A long, slim roller turns between two fork ears whose faces lie 32.15 mm either side of its middle. It needs a stiff body that joins its two bearings and carries a moulded soft tread. The bearings are 22 mm outside and 7 mm wide, and fill the last stretch from 25 to 32 mm at each end. The tread's outside is 39 mm across at the middle and 30.8 mm at the ends, and at least 2.5 mm of it should be tread. The floor presses with 981 N anywhere along the roller, on 18,000 rollers a year.

With the load at mid-length the body bends like a beam on two bearings 57 mm apart: 981 × 57 / 4 = 14 N m. A tube of 27.6 mm outside and 19 mm inside takes that at about 9 MPa, so moulded PA6-GF30 will do.

It is 64 mm long, which leaves 0.15 mm to each ear. The bearing seats are bored to 21.91 mm, a press of 0.09 mm, and end on shoulders about 1 mm high. Between them the bore widens from 19 mm at the middle to 19.8 mm, so a pin can be drawn from each end. Both mould halves are alike.

The outside is crowned, from 27.6 down to 26.2 mm. At 30.6 mm from the middle it steps in by 0.8 mm, and the tread hooks over that step at both ends. The wall there is only about 1.3 mm, but the bearing is backed by the full wall over most of its width.

CAD program (CadQuery, mm):

```python
"""B small core."""

import cadquery as cq

LEAD = 0.4  # lead-in chamfer of bores and shaft ends
BEARINGS = {"608": (8, 22, 7, 12.5), "3002": (15, 32, 13, 20.4), "6001": (12, 28, 8, 17.1), "6003": (17, 35, 10, 22.8), "6901": (12, 24, 6, 15.8), "6902": (15, 28, 7, 19.2)}
B_SMALL_END = 32
B_SMALL_BEARING = "608"
B_SMALL_SEATS = (-32, 25)
B_SMALL_CORE_END = 30.6
B_SMALL_SKIN = [(12.2, -B_SMALL_END), (12.3, -B_SMALL_CORE_END), (13.1, -B_SMALL_CORE_END), (13.8, 0), (13.1, B_SMALL_CORE_END), (12.3, B_SMALL_CORE_END), (12.2, B_SMALL_END)]
CORE_PRESS = 0.09


def turned(points):
    """The solid that a half section (radius, z) sweeps about z."""
    return cq.Workplane("XZ").polyline(points).close().revolve(360, (0, 0, 0), (0, 1, 0))


def core_seat(bearing):
    """Radius and width of a bearing's seat in a core."""
    return (BEARINGS[bearing][1] - CORE_PRESS) / 2, BEARINGS[bearing][2]


def both_ways(half):
    return [(r, -z) for r, z in half], half


def b_small_bore():
    r, seat = core_seat(B_SMALL_BEARING)[0], B_SMALL_SEATS[1]
    return both_ways([(9.5, 0), (9.9, seat), (r, seat), (r, B_SMALL_END - LEAD), (r + LEAD, B_SMALL_END)])


near, far = b_small_bore()

result = turned([*B_SMALL_SKIN, *far[::-1], *near[1:]])
```
